On a take-out robot, two carriages run on rails between polyurethane buffers. Three blocks on these carriages have to meet the buffers at the ends of travel.

- It sits on the carriage plate's face that looks toward the beam.
- The buffers are 20 mm in diameter; their axis lies 12.5 mm from that face, parallel to the travel.
- Each buffer's bracket has a foot that reaches under the buffer. Its surface lies 23 mm from the plate's face, and the block passes over it.
- The drive can press the block on a buffer with 1640 N.
- One of the blocks is struck from both sides.
- Oil mist and grease are present.
- 1200 are needed a year.

A plain block does the job, so it is sawn from 22.2 x 19.05 mm aluminium bar, 40 mm long, then drilled, tapped and anodised. Both ends are alike, so either can strike.

The height follows from the bracket: 19 mm leaves 4 mm over its foot and still covers about 16.5 mm of the 20 mm buffer. The width covers the buffer with 1 mm to spare on each side.

Two M8 threads run through it, 20 mm apart along the travel. The screws come through the carriage plate, so no head stands out toward the foot. The thrust acts 12.5 mm from the plate and tips the block with 1640 x 0.0125 = 20 N m. Pivoting on its far edge, the block pulls the more loaded screw with only about 0.6 kN.

The part in CadQuery (millimetres):

```python
"""Stop block."""

import cadquery as cq

STOP_L = 40
STOP_W = 22.225
STOP_H = 19.05
STOP_HOLES = 20

STOP_SCREWS = [(s * STOP_HOLES / 2, 0) for s in (-1, 1)]


def make_stop_block():
    return (
        cq.Workplane("XY")
        .box(STOP_L, STOP_W, STOP_H, centered=(True, True, False))
        .faces(">Z")
        .workplane()
        .pushPoints(STOP_SCREWS)
        .hole(8)
    )


result = make_stop_block()
```
